A one-seat electric aircraft is boarded through its tail, and this piece is the outer surface of the door. It closes a rounded opening about 1.01 m wide and 1.27 m high, in a plane whose top leans 16° forward. Its edge stands on the rear face of a flat rim, 3 mm thick, which carries the hinges and latch strike. A webbing strap that checks the opening door is bonded inside its roof. The surface must carry on the doubly curved line of the cabin without a step and close it smoothly at the tail. Air at 60 km/h presses on it with about 170 Pa. It lives outdoors, every gram counts, and five are needed a year.

The rim takes the hinge and latch loads, which leaves the skin the strap's pull and air pressure, about 170 N over a square metre. A thin shell is enough, and its double curvature stiffens it. I choose 0.5 mm 5052 sheet, which welds to an aluminium rim.

Folding or rolling cannot give this shape, so the blank is laser-cut, drawn in a press and trimmed. One pressing leaves no seam across the tail. The trim is a single flat cut, so the whole edge sits on the rim's rear face.

There are no holes, because the hinges and latch strike are on the rim and the strap is bonded. The draw is the risk: the shell is about 380 mm deep, a lot for work-hardened sheet this thin, so the press trial comes first. Welding 0.5 mm to 3 mm also needs a practised hand.

The model, in build123d:

```python
"""Door skin. In the result x runs to the right, y up the leaning opening and z rearward, square to it; the trimmed edge lies at z = 4.5."""

from functools import cache
from math import acos, cos, pi, radians, sin
from build123d import *

SKIN = 0.6
THIN_SKIN = 0.5
TAIL_X, NOSE_X = -1090, 1010
CABIN_ROWS = [(305, 495, 562), (500, 780, 756), (580, 790, 890), (605, 680, 944), (550, 600, 844), (420, 504, 596), (235, 340, 310)]
WIDEST_LINE = (1207, 694, 727)  # its height at tail, middle and nose
FULL_ABOVE, FULL_BELOW = (3.5, 2.7, 3.0), (3.6, 2.75, 2.1)  # 2 is an ellipse, 4 a rounded square
PATCHES_ALONG, PATCHES_ROUND = 16, 24
DOOR_LEAN = 16
DOOR_PLANE = Plane((-760, 0, 1215), x_dir=(0, -1, 0), z_dir=(-cos(radians(DOOR_LEAN)), 0, sin(radians(DOOR_LEAN))))
DOOR_GAP = 3
RIM_T = 3
RIM_FACE = DOOR_GAP / 2 + RIM_T
X, Y, Z = Vector(1, 0, 0), Vector(0, 1, 0), Vector(0, 0, 1)
SIDES = (1, -1)


def along_cabin(values, t):
    tail, middle, nose = values
    return middle + (tail - nose) / 2 * cos(t) + ((tail + nose) / 2 - middle) * cos(t) ** 2


ROW_STEP = pi / (len(CABIN_ROWS) + 1)
ROW_WAVES = [[2 * ROW_STEP / pi * sum(size * sin(k * j * ROW_STEP) for j, size in enumerate(column, 1)) for k in range(1, len(column) + 1)]
             for column in zip(*CABIN_ROWS)]


def cabin_row(t):
    """The faired section at t, which runs from 0 at the tail to pi at the nose."""
    return [sum(size * sin(k * t) for k, size in enumerate(waves, 1)) for waves in ROW_WAVES]


def skin_point(t, a):
    half, below, above = cabin_row(t)
    height, full = (above, along_cabin(FULL_ABOVE, t)) if sin(a) > 0 else (below, along_cabin(FULL_BELOW, t))
    r = (abs(cos(a)) ** full + abs(sin(a)) ** full) ** (-1 / full)
    return Vector((TAIL_X + NOSE_X - (NOSE_X - TAIL_X) * cos(t)) / 2, half * r * cos(a), along_cabin(WIDEST_LINE, t) + height * r * sin(a))


def fullness(p):
    """Under 1 inside the cabin, 1 on its skin."""
    c = (TAIL_X + NOSE_X - 2 * p.X) / (NOSE_X - TAIL_X)
    if abs(c) >= 1:
        return 2
    t = acos(c)
    half, below, above = cabin_row(t)
    z = p.Z - along_cabin(WIDEST_LINE, t)
    height, full = (above, along_cabin(FULL_ABOVE, t)) if z > 0 else (below, along_cabin(FULL_BELOW, t))
    return abs(p.Y / half) ** full + abs(z / height) ** full


def skin_normal(p):
    return Vector(*(fullness(p + d * 0.01) - fullness(p - d * 0.01) for d in (X, Y, Z))).normalized()


@cache
def skin_pole(i, j):
    """Control point and outward normal of the bicubic patches, three to a patch."""
    along, around, e = pi / PATCHES_ALONG / 3, 2 * pi / PATCHES_ROUND / 3, 0.001
    di, dj = (i + 1) % 3 - 1, (j + 1) % 3 - 1
    t, a = (i - di) * along, (j - dj) * around - pi / 2
    pole = sum((skin_point(t + s * e, a + r * e) * ((1 + s * di * along / e) * (1 + r * dj * around / e) / 4) for s in SIDES for r in SIDES), Vector())
    tips = {0: -X, 3 * PATCHES_ALONG: X}
    return pole, tips[i] if i in tips else skin_normal(skin_point(i * along, j * around - pi / 2))


def under_skin(i, j, depth):
    pole, normal = skin_pole(i, j % (3 * PATCHES_ROUND) if 0 < i < 3 * PATCHES_ALONG else 0)
    return pole - normal * depth


def patches(rows, columns, depth):
    return [Face.make_bezier_surface([[under_skin(3 * i + u, 3 * j + v, depth) for v in range(4)] for u in range(4)]) for i in rows for j in columns]


def skin(rows, columns, depths=(0, SKIN)):
    """A stretch of the cabin's wall: rows count from the tail, columns from the keel up the left side."""
    faces = [face for depth in depths for face in patches(rows, columns, depth)]
    rims = [[(3 * i, 3 * j + k) for k in range(4)] for i in (rows.start, rows.stop) if 0 < i < PATCHES_ALONG for j in columns]
    if len(columns) < PATCHES_ROUND:
        rims += [[(3 * i + k, 3 * j) for k in range(4)] for j in (columns.start, columns.stop) for i in rows]
    return Solid(Shell(faces + [Face.make_bezier_surface([[under_skin(i, j, depth) for depth in depths] for i, j in rim]) for rim in rims]))


def block(xs, ys, zs, mode=Mode.ADD):
    with Locations((sum(xs) / 2, sum(ys) / 2, sum(zs) / 2)):
        Box(abs(xs[1] - xs[0]), abs(ys[1] - ys[0]), abs(zs[1] - zs[0]), mode=mode)


def about(width, middle=0):
    return middle - width / 2, middle + width / 2


with BuildPart() as part:
    add(DOOR_PLANE.location.inverse() * skin(range(0, 6), range(PATCHES_ROUND), (0, THIN_SKIN)))
    block(about(2000), about(2000), (RIM_FACE, 1000), Mode.INTERSECT)

result = part.part
```
